A robot's forearm turns on a shaft that this hub joins to the reducer behind it. Distances run forward from the reducer's output face. The output has a 76 mm pilot and twelve M4 threads on a 57 mm circle, and a 35 mm input sleeve stands 1 mm out of its middle, turning at 5,000 rpm. The shaft ends at 2.5 mm in a 1:10 taper, 24 mm at its small end and 34 mm long, with an 8 × 7 key that only sets its angle. A screw from behind, through the sleeve's 29 mm bore, draws it in with 25 kN; its 27 mm washer bears on the hub. Peak torque is 157 N·m. The housing leaves an 82 mm bore up to 13 mm, then 73 mm. A 4 mm gauge pin, which sets the joint's zero, comes in from the side at 8.5 mm, in line with the key. Ten are made a year.

The taper has to carry the torque without play, so its grip is worked out first. With a friction of 0.12, 25 kN presses the cone with 25 / (0.05 + 0.12) = 147 kN. At a mean radius of 12.8 mm that holds 226 N·m, against 157.

The bore takes 32 mm of the shaft's taper. A 48 mm boss round it leaves 7.7 mm of steel over the keyway, so the wedging cannot open it.

The flange is 80 mm across and 12 mm thick, inside the 82 mm bore. A recess 2 mm deep centres it on the output, and twelve M4 screws share the torque at about 460 N each. A second recess, 38 mm wide and 2 mm deep, clears the spinning sleeve. Its floor also takes the screw's washer: on the ring from 24 to 27 mm, less the keyway, 25 kN gives about 230 MPa, below C45's yield of about 300.

C45 is turned, then drilled and broached. The gauge hole goes 5 mm into the rim and is reamed, so that the pin fits without play.

The part in FreeCAD (millimetres):

```python
"""Output hub. z runs forward from the J4 reducer's output face. The end screw draws the neck shaft's taper in with 25 kN."""

import math

import FreeCAD as App
import Part
from FreeCAD import Vector

CLEAR = {2.5: 2.7, 3: 3.4, 4: 4.5, 5: 5.5, 6: 6.6, 8: 9, 10: 11}
LEAD = 0.5  # lead-in chamfer
WRIST_GAUGE = 4


def ring(pcd, count):
    """Spots evenly round a circle."""
    angles = [math.radians(360 * k / count) for k in range(count)]
    return [(pcd / 2 * math.cos(a), pcd / 2 * math.sin(a)) for a in angles]


J4_UNIT = dict(flange=9, out_z=21, shaft=35, output=76, out_bolts=ring(57, 12))
OUTPUT_PILOT = 2  # depth of the recess that centres a piece on an output
BLOCK_X = (-95, 22)
COLLAR_L = 16
J4_SEAT = BLOCK_X[1] + COLLAR_L
J4_GAUGE_X = 17.5
NECK = dict(end=(24, 32), taper=0.1)
NECK_KEY, NECK_KEY_D = (8, 7, 4, 28), 26  # it only clocks the taper, which carries the torque
OUTPUT_HUB = dict(d=80, flange=12, boss=48, recess=2)
J4_FACE = J4_SEAT + J4_UNIT["flange"] - J4_UNIT["out_z"]
NECK_END = J4_FACE - OUTPUT_HUB["recess"] - 0.5


def turn(profile):
    """Revolves (diameter, z) or (diameter, z, chamfer) corners about z."""
    corners = [Vector(p[0] / 2, 0, p[1]) for p in profile]
    points = []
    for k, (p, here) in enumerate(zip(profile, corners)):
        if len(p) > 2:
            for other in (corners[k - 1], corners[(k + 1) % len(corners)]):
                points.append(here + (other - here).normalize() * p[2])
        else:
            points.append(here)
    section = Part.Face(Part.makePolygon(points + [points[0]]))
    return section.revolve(Vector(0, 0, 0), Vector(0, 0, 1), 360)


def keyway(shaft, key, z):
    """A hub's keyway to DIN 6885, at +x."""
    return Part.makeBox(keyway_top(shaft, key), key[0], z[1] - z[0], Vector(0, -key[0] / 2, z[0]))


def keyway_top(shaft, key):
    return shaft / 2 - key[2] + key[1] + 0.3


def taper_d(along):
    """The hub's 1 : 10 bore, so far from the neck shaft's end."""
    return NECK["end"][0] + NECK["taper"] * along


h, u, start = OUTPUT_HUB, J4_UNIT, J4_FACE - NECK_END
top = start + NECK["end"][1]
hub = turn([(u["output"], -OUTPUT_PILOT), (h["d"], -OUTPUT_PILOT, LEAD), (h["d"], h["flange"], LEAD), (h["boss"], h["flange"]), (h["boss"], top, LEAD),
            (taper_d(NECK["end"][1]), top, LEAD), (taper_d(0), start), (taper_d(0), h["recess"]),
            (u["shaft"] + 3, h["recess"]), (u["shaft"] + 3, 0), (u["output"], 0)])
hub = hub.cut(keyway(NECK_KEY_D, NECK_KEY, (0, top + 1)))

# the drills start 1 mm clear of the hub
drills = [Part.makeCylinder(CLEAR[4] / 2, h["flange"] + 2, Vector(x, y, -1)) for x, y in u["out_bolts"]]
drills.append(Part.makeCylinder(WRIST_GAUGE / 2, 5 + 1, Vector(h["d"] / 2 - 5, 0, J4_FACE - J4_GAUGE_X), Vector(1, 0, 0)))
hub = hub.cut(drills)

result = hub.removeSplitter()
Part.show(result)
```
